Holds a frameless motor behind a strain wave reducer in a robot joint. Heights run from the reducer's flange face.
- Reducer: flange Ø110, body Ø89.98 reaching to 27.5; twelve M4 on Ø102, first at 15°.
- Joint housing: its shoulder at 3 clamps this part against the reducer; bore Ø95 from 3 to 12, Ø112 beyond. A Ø3 pin at radius 51, 0°, stands 2.5 out of the shoulder.
- Stator: Ø85, from 35 to 58, bonded in; windings within Ø80.6 up to 63.5. Three Ø2.2 leads leave at 30° and must lie along the axis while the unit goes into the housing.
- Rotor bearing: 37 × 7, from 65 to 72, free to slide against a wave spring 1.5 high behind it. The shaft behind it is Ø25.
- Brake: seat at 72, bore Ø42, three M3 on Ø72 at 0°, 120° and 240°.
- Encoder carrier: bore Ø82, from 69.5 to 72.
- Torque: 4.8 N m at most from the motor; where this part is clamped, the reducer's 200 N m also passes through it to the joint housing.
- 1,800 a year.

The rotor runs true only if stator, bearing and reducer share one axis, so this is a turned part, made in two chuckings from 6061, which also leads the motor's heat away. A Ø90 bore slides over the reducer's body with 0.02 mm to spare, and a 3 mm flange is clamped under the reducer's own screws, so no further fasteners are needed. The stator's seat is Ø85.04, which leaves room for retaining compound, and ends on a step at 58 that sets its depth. Over the stator the wall is 2.5 mm.

The end wall is 7.5 mm thick and takes the brake's three M3 threads. The bearing's pocket is 8.5 deep, for 7 of bearing and 1.5 of spring, and closes to Ø32, which clears the shaft. A hub of Ø41.96 centres the brake, and a Ø81.98 step the carrier. At 30° a notch 8 mm wide cuts through the wall, so three leads, 6.6 together, lie inside the outline during assembly.

The part in CadQuery (millimetres):

```python
"""Large motor casing. The reducer's flange face, from which the brief's heights run, lies on z = 14."""

import math
import cadquery as cq

CLEAR = {2: 2.4, 3: 3.4, 4: 4.5, 5: 5.5, 6: 6.6, 8: 9}  # clearance holes
LEAD_IN = 0.5
PLAY = 0.04  # comes off each spigot
BOND_GAP = 0.04
SLIP_GAP = 0.02
gear_d, gear_pcd, gear_n, gear_m, gear_z, body, depth = 110, 102, 12, 4, 14, 90, 27.5  # reducer
casing_d, casing_end, rib, pilot_d, hub_d, hub_end = 95, 86, 9, 82, 42, 89  # motor casing
stator_d, stack, stack_z, coil, rim = 85, 23, 49, 5.5, 2.2  # motor
rear, rear_z = "6805", 79
brake_pcd = 72
BEARINGS = {"6801": (12, 14.9, 21, 5), "6803": (17, 19.9, 26, 5), "6805": (25, 28.8, 37, 7)}  # bore, inner ring, outside, width
KEY_D = 3
KEY_PLAY = 0.02
CASING_FLANGE = 3
SPRING_H = 1.5  # wave spring as fitted
PILOT_L = 3
STACK_ANGLES = (0, 120, 240)  # screws through carrier and brake
LEAD_ANGLE, LEAD_NOTCH = 30, 8  # the motor's leads lie along the axis in this notch while the casing goes into its housing
shoulder_z = gear_z + CASING_FLANGE
coil_end = stack_z + stack + coil


def polar(r, angle):
    return (r * math.cos(math.radians(angle)), r * math.sin(math.radians(angle)))


def turned(*corners):
    """A solid of revolution about z through (diameter, z) corners."""
    return cq.Workplane("XZ").polyline([(d / 2, z) for d, z in corners]).close().revolve(360, (0, 0), (0, 1))


def casing_outside():
    """(diameter, z) from the flange's face to the hub's end."""
    pilot, sleeve, waist, seat, hub = casing_d - PLAY, body + 3.5, stator_d + 5, pilot_d - SLIP_GAP, hub_d - PLAY
    step, rib_end = gear_z + depth + 2.5, shoulder_z + rib
    return [(gear_d, gear_z), (gear_d, shoulder_z), (pilot, shoulder_z), (pilot, rib_end - 1), (sleeve, rib_end), (sleeve, step), (waist, step + 2),
            (waist, casing_end - PILOT_L), (seat, casing_end - PILOT_L), (seat, casing_end - LEAD_IN), (seat - 2 * LEAD_IN, casing_end),
            (hub, casing_end), (hub, hub_end - LEAD_IN), (hub - 2 * LEAD_IN, hub_end)]


def casing_inside():
    outer, width = BEARINGS[rear][2] + SLIP_GAP, BEARINGS[rear][3]
    seat, coils, floor, lip = stator_d + BOND_GAP, stator_d - 2 * rim + 2, coil_end + 1, rear_z + width + SPRING_H
    step = gear_z + depth + 0.5
    return [(body + 2 * LEAD_IN, gear_z), (body, gear_z + LEAD_IN), (body, step), (seat + 2 * LEAD_IN, step), (seat, step + LEAD_IN), (seat, stack_z + stack),
            (coils, stack_z + stack), (coils, floor), (outer + 2 * LEAD_IN, floor), (outer, rear_z), (outer, lip), (outer - 5, lip), (outer - 5, hub_end)]


def lead_notch():
    """The radius at which the notch's round end is centred, and its floor."""
    return stator_d / 2 - rim - 1, stack_z + stack + 0.5


flange_holes = (
    cq.Workplane("XY", origin=(0, 0, gear_z))
    .polarArray(gear_pcd / 2, 180 / gear_n, 360, gear_n)
    .circle(CLEAR[gear_m] / 2)
    .extrude(CASING_FLANGE)
)
stack_holes = (
    cq.Workplane("XY", origin=(0, 0, casing_end))
    .pushPoints([polar(brake_pcd / 2, a) for a in STACK_ANGLES])
    .circle(1.5)
    .extrude(-(casing_end - coil_end))
)
key_hole = (
    cq.Workplane("XY", origin=(gear_pcd / 2, 0, gear_z))
    .circle((KEY_D + 2 * KEY_PLAY) / 2)
    .extrude(CASING_FLANGE)
)
r, floor = lead_notch()
notch = (
    cq.Workplane("XY", origin=(0, 0, floor))
    .pushPoints([polar(casing_d / 2, LEAD_ANGLE)])
    .slot2D(casing_d - 2 * r + LEAD_NOTCH, LEAD_NOTCH, LEAD_ANGLE)
    .extrude(casing_end - floor)
)

casing = (
    turned(*casing_outside(), *casing_inside()[::-1])
    .cut(flange_holes)
    .cut(stack_holes)
    .cut(key_hole)
    .cut(notch)
)

result = casing
```
